Each push handle of a hospital cart is a bent steel tube whose inner end must be held rigidly on the cart's head plate.

- Tube: 15.875 mm outside, 1.5 mm wall, lying across the cart with its axis 12 mm above the plate. It enters from the side and ends 52 mm from the cart's middle.
- The tube has two vertical 6.6 mm holes, 62 and 78 mm from the middle. The plate has M6 threads beneath them, and its rear edge is 12 mm behind them.
- The body shell's inner face is 107 mm from the middle.
- A cover's side wall, 88 to 91 mm from the middle, leaves 25 mm of height above the plate, and 12.5 mm in front of the bolt line. Inside that wall there is room above for the bolts' heads.
- Someone may lean on the grip with 150 N, 143 mm behind the bolts.
- The tube must not rattle, and must come out for service.
- One shape for left and right; 160 a year.

Leaning on the grip twists the tube with 150 N × 0.143 m = 21 N m. Friction alone shouldn't carry that, so the two M6 bolts pass through block and tube into the plate.

The block is a milled 6061-T6 bar, 24 mm square and 54.6 mm long, which stops 0.4 mm short of the shell. Its 12 mm half-width gives the bolts their lever against tilting: 21 / (2 × 0.012) = about 880 N each.

A 16 mm bore lets the tube slide in with 0.125 mm of play, which would rattle. A 2 mm slit along one side, from the bore to the outside, cures that: the bolts that pin the tube also draw the block shut on it. The 4 mm wall opposite acts as the hinge.

The section is the same above and below the tube's axis, so the same block turned over serves the other side.

CAD program (CadQuery, mm):

```python
"""Handle block. Slit along one side: the bolts that pin the handle also draw the block shut on it.
Drawn for the left: x is forward from the bolt line, y outward from the cart's middle, z up from the tube's axis, which is 12 mm above the plate."""

import cadquery as cq

CLEAR = {2.2: 3, 2.9: 3.3, 3: 3.4, 4: 4.5, 5: 5.5, 6: 6.6, 8: 9, 10: 11}
SHELL_HALF = 110
SHELL_WALL = 3
HANDLE_START = 52
HANDLE_BOLTS = (62, 78)
BLOCK = 24
BLOCK_SLIT = 2

end = SHELL_HALF - SHELL_WALL - 0.4

slit = (
    cq.Workplane("XY", origin=(-BLOCK / 2, HANDLE_START, 0))
    .box(BLOCK / 2 - 7.5, end - HANDLE_START, BLOCK_SLIT, centered=(False, False, True))
)

result = (
    cq.Workplane("XY", origin=(0, HANDLE_START, 0))
    .box(BLOCK, end - HANDLE_START, BLOCK, centered=(True, False, True))
    .cut(slit)
    .faces("<Y").workplane(origin=(0, HANDLE_START, 0))
    .hole(16)
    .faces(">Z").workplane(origin=(0, 0, BLOCK / 2))
    .pushPoints([(0, y) for y in HANDLE_BOLTS])
    .hole(CLEAR[6])
)
```
